Two beams join the front and rear cross frames of a spraying drone, and 60,000 are needed a year. Measured from the beam's centre, with x along it and z up its side face, the frames bolt on through 12 mm pressed sleeves at (-222.2, -5.2), (-182.4, 0.3), (182.4, -0.3) and (222.2, 5.2). Through 8 mm sleeves, the beam also carries arm clips at (-55.5, 10.9), (-44.6, -10.6), (44.6, 10.6) and (55.5, -10.9), a battery guide at (-146.7, 11.7) and (-138.9, -11), and a load cell at (-109.3, 4.4) and (-104.8, -8.9). All sleeves cross the beam from side to side, and the power and signal leads to the rear rotor run inside it, between them. The rotors bend it upward with as much as 200 N m. It works outdoors among farm chemicals, and every gram costs flying time.

The load is bending in one plane, and every fixing goes straight through the sides. A tall box section suits both: 20 × 50 × 2.5 mm in 6061-T6, sawn to 472 mm, which leaves about 8 mm of metal beyond the end holes.

Five triangular windows, about 43 mm wide across their rounded corners, are milled through both side walls between the fixings. They remove metal near the middle of the height, where it adds little to bending strength, and leave the top and bottom walls whole. Through a window the section still has about 3,150 mm³, so 200 N m gives about 63 MPa.

Windows and holes all pass through both walls from one side, so the beam is clamped once for milling. Their inner edges and the sawn ends are deburred, so that they don't cut the leads. The holes are 0.03 mm smaller than their sleeves, which then stay in place while the other parts are bolted on. The beam is anodised against the chemicals.

The part in CadQuery (millimetres):

```python
"""Side beam."""

import math
import cadquery as cq

LEAN = 8
FRONT_X, FRONT_Z = -280, 580
REAR_X, REAR_Z = 220, 465
BEAM_LUG_T = 7
BEAM_X = 58.5
BEAM_BOLTS = [(39, 4), (77, -9)]  # x and z on the front frame; their line runs 8 degrees off the beam's axis
BEAM_W = 20
BEAM_H = 50
BEAM_WALL = 2.5
BEAM_R = 3.5
BEAM_LENGTH = 472
BEAM_WINDOWS = [(-74, 1), (0, -1), (84, 1), (118, -1), (152, 1)]  # place along the beam, and which way it points
SLEEVE = (12, 8.4, BEAM_W + BEAM_LUG_T - 0.1, 16, 2)  # runs on through the frame's reamed lug as a dowel
SMALL_SLEEVE, SLEEVE_PRESS = (8, 5.3, BEAM_W - 0.1, 12, 1), 0.03
WINDOW_W, WINDOW_H, WINDOW_R = 52, 34, 4
CLIP_X = 195
BOLT_PITCH = 24
GUIDE_X = -165
YOKE_Z = 575
CELL_X = -132
CELL_PITCH = 14
CELL_TOP = 20


def tan(angle):
    return math.tan(math.radians(angle))


FRONT = cq.Location((FRONT_X, 0, FRONT_Z), (0, -LEAN, 0))
STERN = cq.Location((REAR_X, 0, REAR_Z), (0, -LEAN, 0))
REAR = STERN * cq.Location((0, 0, 0), (0, 0, 180))


def point(place, x=0, y=0, z=0):
    return (place * cq.Location((x, y, z))).toTuple()[0]


def within(place, spot):
    """A point of the aircraft in the coordinates of a place."""
    return point(place.inverse, *spot)


(X0, _, Z0), (X1, _, Z1) = BEAM_ENDS = [point(frame, BEAM_X) for frame in (FRONT, REAR)]
BEAM_SLOPE = math.degrees(math.atan2(Z0 - Z1, X1 - X0))
MID_X, MID_Z = (X0 + X1) / 2, (Z0 + Z1) / 2
BEAM = cq.Location((MID_X, 0, MID_Z), (0, BEAM_SLOPE, 0))
CLIP_BOLTS = [-round((CLIP_X - BEAM_X) * tan(BEAM_SLOPE + LEAN)) + k * BOLT_PITCH / 2 for k in (-1, 1)]
GUIDE_BOLTS = [round(MID_Z + (MID_X - GUIDE_X) * tan(BEAM_SLOPE)) + k * BOLT_PITCH / 2 for k in (-1, 1)]
CELL_Z = YOKE_Z - CELL_TOP


def beam_bolts(front):
    return [(x, z if front else -z) for x, z in BEAM_BOLTS]


def beam_holes():
    """Diameter and places of the sleeves, in the beam's side face."""
    ends = [point(frame, x, 0, z) for frame in (FRONT, REAR) for x, z in beam_bolts(frame is FRONT)]
    clips = [point(frame, CLIP_X, 0, way * z) for frame, way in ((FRONT, 1), (REAR, -1)) for z in CLIP_BOLTS]
    inner = [(GUIDE_X, 0, z) for z in GUIDE_BOLTS] + [(CELL_X, 0, CELL_Z + z) for z in (-CELL_PITCH / 2, CELL_PITCH / 2)]
    return {d: [within(BEAM, p)[::2] for p in spots] for d, spots in ((SLEEVE[0], ends), (SMALL_SLEEVE[0], clips + inner))}


def beam_windows():
    return [[(x - WINDOW_W / 2, -way * (WINDOW_H / 2 - 3)), (x + WINDOW_W / 2, -way * (WINDOW_H / 2 - 3)), (x, way * WINDOW_H / 2)] for x, way in BEAM_WINDOWS]


def bar(width, height, r):
    return cq.Workplane("XY").box(BEAM_LENGTH, width, height).edges("|X").fillet(r)


beam = bar(BEAM_W, BEAM_H, BEAM_R).cut(bar(BEAM_W - 2 * BEAM_WALL, BEAM_H - 2 * BEAM_WALL, BEAM_R - BEAM_WALL))
for corners in beam_windows():
    beam = beam.cut(cq.Workplane("XZ").polyline(corners).close().extrude(BEAM_W, both=True).edges("|Y").fillet(WINDOW_R))
for d, spots in beam_holes().items():
    beam = beam.cut(cq.Workplane("XZ").pushPoints(spots).circle((d - SLEEVE_PRESS) / 2).extrude(BEAM_W, both=True))

result = beam
```
